A toy dinosaur's tail is a chain of hollow segments joined by plastic links on upright steel pins. Children lift the toy by it, so every joint must stand a 90 N pull. Design the left half of the foremost segment; the right half mirrors its seam and brings a 2.2 mm screw. Zero is the pin in the torso, distances run back along the link, and heights are from its centre line.

- Front link, fixed in your segment: body 8 mm wide and 24 mm high, ending at 15.5 mm. Behind it is a tab 2 mm thick on the seam, with a 4.55 mm hole at 17.5 mm.
- Rear pin: 2 mm across and 26 mm long, at 25.3 mm and 3.7 mm up. Its link, 8 mm wide and 20 mm high, swings 10° each way and must stop there.
- The torso ends near 7 mm, about 42 mm wide and 51 mm high. The next segment starts near 37 mm, about 31 × 37 mm. The front joint swings 15° each way.

Yearly need: 60,000.

Pull has to run from link to link through this shell, so I settle those two holds first.

At the front, a post on the seam side ends in a 4.4 mm spigot, 1.9 mm high, that fills the tab's hole. Less its 1.75 mm screw hole it has 12.8 mm², so 90 N gives 7 MPa in shear. A close slot in the front wall keeps the link's body from twisting.

At the rear, shelves 1.8 mm thick above and below the link each hold half of the pin's seat, with a stop for the pin's end. The right half closes the seats. The halves are glued as well as screwed, so a pull cannot spread them.

The window in the rear wall has sides set at 10°, which stop the link. Both end walls slope back 5° from the seam, so the gaps widen towards the skin and the segments swing clear.

It is moulded in ABS with a 1.5 mm wall and draws sideways. A saddle-shaped patch on the back is raised 1 mm.

The model, in FreeCAD:

```python
"""Left first segment, drawn where it stands in the toy: x runs back, z up, the left is -y and the seam lies at y = 0.

The pin in the torso stands at x = 55.5, z = 121.7; from there the link runs back and 4 degrees down.
"""

import math
import FreeCAD as App
import Part
from FreeCAD import Vector

DRAFT = 0.7  # degrees, where no other draft is given
THIN_WALL = 1.5  # the segment's wall
RIB = 1.2
FAR = 45  # reach of features that end in the skin
PILOT, POST, SPIGOT = 1.75, 5.6, 4.4  # diameters round the screw
SEAM_DEEP = 0.4
TAIL_COUNT, TAIL_SPOTS, TAIL_LEAN = 36, (5, 6), 0.02
TAIL_ROWS = (
    (54, 144, 54, 87, 22, (3, 2), 0.68), (88, 140, 88, 102, 16, (3, 2), 0.7), (118, 138, 118, 110, 12, (3, 2), 0.68),
    (148, 134.5, 148, 113.5, 9.5, (2.8, 2.1), 0.62),
    (175, 130, 175, 116, 7, (2.3, 2.3), 0.5), (197, 125, 197, 116, 4.5, (2.1, 2.1), 0.5), (202, 120))
PIN_LEAN = 4  # the pins lean back, square to the tail's line, so that its weight centres each segment
TAIL_GAP, GAP_FLARE = 5.5, 5
# at, lean, swing, high, wide, pin
TAIL_JOINTS = [((65, 121), -11, 15, 24, 8, 30), ((90, 123), 4, 10, 20, 8, 26)]
PIN, PIN_AHEAD = 2, (9.5, 9)  # steel pins, and how far ahead of the gap they stand
LINK_BODY = 15.5
LINK_EYE_AT = 17.5
LINK_WEB = 2
SHELF = (4.5, 1.8)
SADDLE_HIGH = 1
SADDLE = [(66, 150), (68, 140), (73, 136), (75, 129), (80, 130), (82, 138), (84, 150)]


def running(steps):
    """Running totals, from 0."""
    totals = [0]
    for step in steps:
        totals.append(totals[-1] + step)
    return totals


def span_at(run, s):
    """Index of the span of rising totals that holds s."""
    return min(sum(1 for r in run if r <= s) - 1, len(run) - 2)


def blended(rows, count):
    """Evenly spaced sections on smooth curves through the rows."""
    full = [[*r[:4], r[4], r[4], *r[5], r[6]] for r in rows[:-1]]
    full.append([*rows[-1], *rows[-1], 0, 0, *full[-1][6:]])
    moves = [(math.dist(a[:2], b[:2]), math.dist(a[2:4], b[2:4]), a[4] - b[4]) for a, b in zip(full, full[1:])]
    steps = [max(first, second) / 2 + math.hypot(first + second, 2 * wider) / 4 for first, second, wider in moves]
    rates = [[(v - u) / h for u, v in zip(a, b)] for a, b, h in zip(full, full[1:], steps)]
    between = [[(p * k + q * h) / (h + k) if i < 6 or p * q > 0 else 0 for i, (p, q) in enumerate(zip(a, b))]
               for a, b, h, k in zip(rates, rates[1:], steps, steps[1:])]
    # the last row is a round tip
    rate, mid = [1.3 * v for v in rates[-1]], full[-1][8]
    dx, dz = rate[0] - rate[2], rate[1] - rate[3]
    tip = [dx * (1 - mid), dz * (1 - mid), -dx * mid, -dz * mid, rate[4], rate[5], 0, 0, 0]
    slopes = [rates[0], *between, tip]
    run, sections = running(steps), []
    for i in range(count):
        s = (run[-1] - 1.2) * i / (count - 1)
        k = span_at(run, s)
        t, h = (s - run[k]) / steps[k], steps[k]
        weights = (1 + 2 * t) * (1 - t) ** 2, t * (1 - t) ** 2 * h, t * t * (3 - 2 * t), t * t * (t - 1) * h
        sections.append([sum(w * v for w, v in zip(weights, values))
                         for values in zip(full[k], slopes[k], full[k + 1], slopes[k + 1])])
    return sections


def outline(row, spots, lean):
    """Points round one section: from +y over its first end to -y, and back over its second end."""
    xa, za, xb, zb, left, right, full_a, full_b, mid = row
    a, b = Vector(xa, 0, za), Vector(xb, 0, zb)
    centre, points = b + (a - b) * mid, []
    for half, end, power, way, count in ((right, a, full_a, 1, spots[0]), (-left, a, full_a, -1, spots[0]),
                                         (-left, b, full_b, 1, spots[1]), (right, b, full_b, -1, spots[1])):
        high = (end - centre).Length
        unit = [(math.cos(t) ** (2 / power), math.sin(t) ** (2 / power)) for t in (k * math.pi / 120 for k in range(61))]
        fine = [(c * half, s * (high - lean * c * abs(half))) for c, s in unit][::way]
        turn = [abs(math.atan2(q[1] - p[1], abs(q[0] - p[0]))) for p, q in zip(fine, fine[1:])]
        run = running(math.dist(p, q) / (high + abs(half)) + 0.2 * abs(v - u)
                      for p, q, u, v in zip(fine, fine[1:], [turn[0], *turn], turn))
        for k in range(count):
            s = run[-1] * k / count
            i = span_at(run, s)
            t = (s - run[i]) / (run[i + 1] - run[i])
            y, h = (u + (v - u) * t for u, v in zip(fine[i], fine[i + 1]))
            points.append(centre + (end - centre) * (h / high) + Vector(0, y, 0))
    return points


def surface():
    """The tail's sections as rings of (point, outward normal)."""
    net = [outline(row, TAIL_SPOTS, TAIL_LEAN) for row in blended(TAIL_ROWS, TAIL_COUNT)]
    last, size = len(net) - 1, len(net[0])

    def normal(i, j):
        along = net[min(i + 1, last)][j] - net[max(i - 1, 0)][j]
        return along.cross(net[i][(j + 1) % size] - net[i][j - 1]).normalize()

    out = math.copysign(1, normal(last // 2, 0).y)
    return [[(net[i][j], normal(i, j) * out) for j in range(size)] for i in range(last + 1)]


TAIL = surface()


def spline(points, count, periodic=False):
    """A smooth edge through points, with evenly spaced parameters."""
    curve = Part.BSplineCurve()
    curve.interpolate(Points=points, PeriodicFlag=periodic, Parameters=[float(i) for i in range(count)])
    return curve.toShape()


def sculpt(inset):
    """The left side of the tail, lofted inset under its skin. It runs a little past the parting."""
    a, b = TAIL_SPOTS
    first, last = a, 2 * a + b
    past = 3 if inset > 1.2 else 2
    arcs = [[p - n * inset for p, n in (ring[j % len(ring)] for j in range(first - past, last + past + 1))] for ring in TAIL]
    for k in (0, -1):
        centre = sum(arcs[k], Vector()) * (1 / len(arcs[k]))
        square = sum(((p - centre).cross(q - centre) for p, q in zip(arcs[k], arcs[k][1:])), Vector()).normalize()
        arcs[k] = [p - square * (p - centre).dot(square) for p in arcs[k]]
    wires = [Part.Wire([spline(arc, len(arc)), Part.LineSegment(arc[-1], arc[0]).toShape()]) for arc in arcs]
    return Part.makeLoft(wires, True, False, False, 8)


def slope(degrees):
    return math.tan(math.radians(degrees))


def polar(radius, degrees, about=(0, 0)):
    return about[0] + radius * math.cos(math.radians(degrees)), about[1] + radius * math.sin(math.radians(degrees))


def prism(u0, u1, v0, v1, tip, root, draft=DRAFT, grow=0, at=None):
    """A box in x and z drawn out along y. It has its size at tip (or at), and widens toward root by the draft."""
    wide = grow + slope(draft) * abs(root - (tip if at is None else at))
    narrow = wide - slope(draft) * abs(root - tip)
    wires = []
    for y, g in ((root, wide), (tip, narrow)):
        corners = [Vector(u0 - g, y, v0 - g), Vector(u1 + g, y, v0 - g), Vector(u1 + g, y, v1 + g), Vector(u0 - g, y, v1 + g)]
        wires.append(Part.makePolygon(corners + corners[:1]))
    return Part.makeLoft(wires, True, True)


def placed(shape, x, z, lean):
    """A shape leant back about y and set down at (x, z)."""
    return shape.transformed(App.Placement(Vector(x, 0, z), App.Rotation(Vector(0, 1, 0), lean)).toMatrix())


def pilot_post(at, way, high):
    """The post that a screw bites in. It ends at a face, and its spigot points along way to the screw's head."""
    r, deep = POST / 2, 8 * PILOT
    tip = PILOT / 2 - (deep + high) * slope(0.55)
    profile = [(tip, -deep), (0, -deep), (0, -FAR), (r + FAR * slope(DRAFT), -FAR), (r, 0),
               (SPIGOT / 2, 0), (SPIGOT / 2 - high * slope(DRAFT), high - 0.2), (SPIGOT / 2 - 0.2, high),
               (PILOT / 2 + 0.2, high), (PILOT / 2, high - 0.2)]
    out = Vector(math.sin(math.radians(37)), 0, math.cos(math.radians(37)))
    points = [at + out * r + way * h for r, h in profile]
    return Part.Face(Part.makePolygon(points + points[:1])).revolve(at, way, 360)


def blotch(points):
    """A smooth outline through points (x, z), drawn out along -y from the parting with draft."""
    curve = Part.BSplineCurve()
    curve.interpolate(Points=[Vector(x, 0, z) for x, z in points], PeriodicFlag=True)
    line, count = curve.toShape(), 3 * len(points)
    places = [line.getParameterByLength(line.Length * k / count) for k in range(count)]
    wires = []
    for y in (0, FAR):
        ring = [line.valueAt(u) + Vector(0, -y, 0) + line.tangentAt(u).cross(Vector(0, y * slope(DRAFT), 0)) for u in places]
        wires.append(Part.Wire([spline(ring, count + 1, True)]))
    return Part.makeLoft(wires, True, True)


def hinge_at(k):
    return polar(PIN_AHEAD[k], 180 - PIN_LEAN, TAIL_JOINTS[k][0])


def tail_gap(k, way, inset):
    """All that lies behind (way 1) or ahead of (way -1) an end wall at gap k."""
    (x, z), lean = TAIL_JOINTS[k][:2]
    u0, u1 = sorted((-way * TAIL_GAP / 2, way * 170))
    return placed(prism(u0, u1, -80, 80, 12, -36, draft=GAP_FLARE, grow=inset, at=0), x, z, lean)


def link_window(k):
    """The opening in a rear wall; the link stops on its sides."""
    at, lean, swing, high, wide, pin = TAIL_JOINTS[k]
    swung = App.Rotation(Vector(0, 0, 1), swing)
    edge = [swung.multVec(Vector(u, wide / 2, 0)) for u in (0, 14)]
    corners = [Vector(p.x, p.y, -high) for p in edge] + [Vector(p.x, -p.y, -high) for p in edge[::-1]]
    fan = Part.Face(Part.makePolygon(corners + corners[:1])).extrude(Vector(0, 0, 2 * high))
    return placed(fan.common(prism(-5, 20, -high / 2, high / 2, -9, 1, grow=0.12)), *hinge_at(k), PIN_LEAN)


def pin_shelves(k):
    """Ribs above and below the link's eye, each with half of the pin's seat and a stop for the pin's end."""
    high, pin = TAIL_JOINTS[k][3], TAIL_JOINTS[k][5]
    reach = pin / 2 + 0.25
    seat = Part.makeCylinder((PIN + 0.15) / 2, 2 * reach, Vector(0, 0, -reach))
    seat.rotate(Vector(0, 0, 0), Vector(0, 0, 1), 90)
    low = high / 2 + 0.3
    shelves = []
    for way in (-1, 1):
        v0, v1 = sorted((way * low, way * (low + SHELF[1])))
        shelf = prism(-SHELF[0], 14, v0, v1, 0, -30, draft=0.55)
        v0, v1 = sorted((way * (low + 1), way * (pin / 2 + 3)))
        stop = prism(-RIB / 2, RIB / 2, v0, v1, 0, -30, draft=0.55)
        shelves.append(placed(shelf.fuse(stop).cut(seat), *hinge_at(k), PIN_LEAN))
    return shelves


def skin(inset):
    """The segment's skin, between its two end walls."""
    return sculpt(inset).cut(tail_gap(1, 1, inset)).cut(tail_gap(0, -1, inset))


# the bare half shell
half_space = Part.makeBox(900, 200, 900, Vector(-450, -200, -450))
half = skin(0).common(half_space).cut(skin(THIN_WALL))

saddle = blotch(SADDLE).common(sculpt(-SADDLE_HIGH)).cut(sculpt(SEAM_DEEP))
half = half.fuse(saddle)

high, wide = TAIL_JOINTS[0][3:5]
slot = prism(PIN_AHEAD[0] - 4, LINK_BODY + 2.5, -high / 2, high / 2, -(wide / 2 + 0.08), 1, grow=0.05, draft=1)
half = half.cut(placed(slot, *hinge_at(0), PIN_LEAN)).cut(link_window(1))

# posts and ribs, ended in the middle of the wall
x, z = polar(LINK_EYE_AT, -PIN_LEAN, hinge_at(0))
fittings = [pilot_post(Vector(x, -LINK_WEB / 2, z), Vector(0, 1, 0), LINK_WEB - 0.1)] + pin_shelves(1)
middle = skin(THIN_WALL / 2)
inside = [solid for fitting in fittings for solid in fitting.common(middle).Solids]

result = half.multiFuse(inside).removeSplitter()
Part.show(result)
```
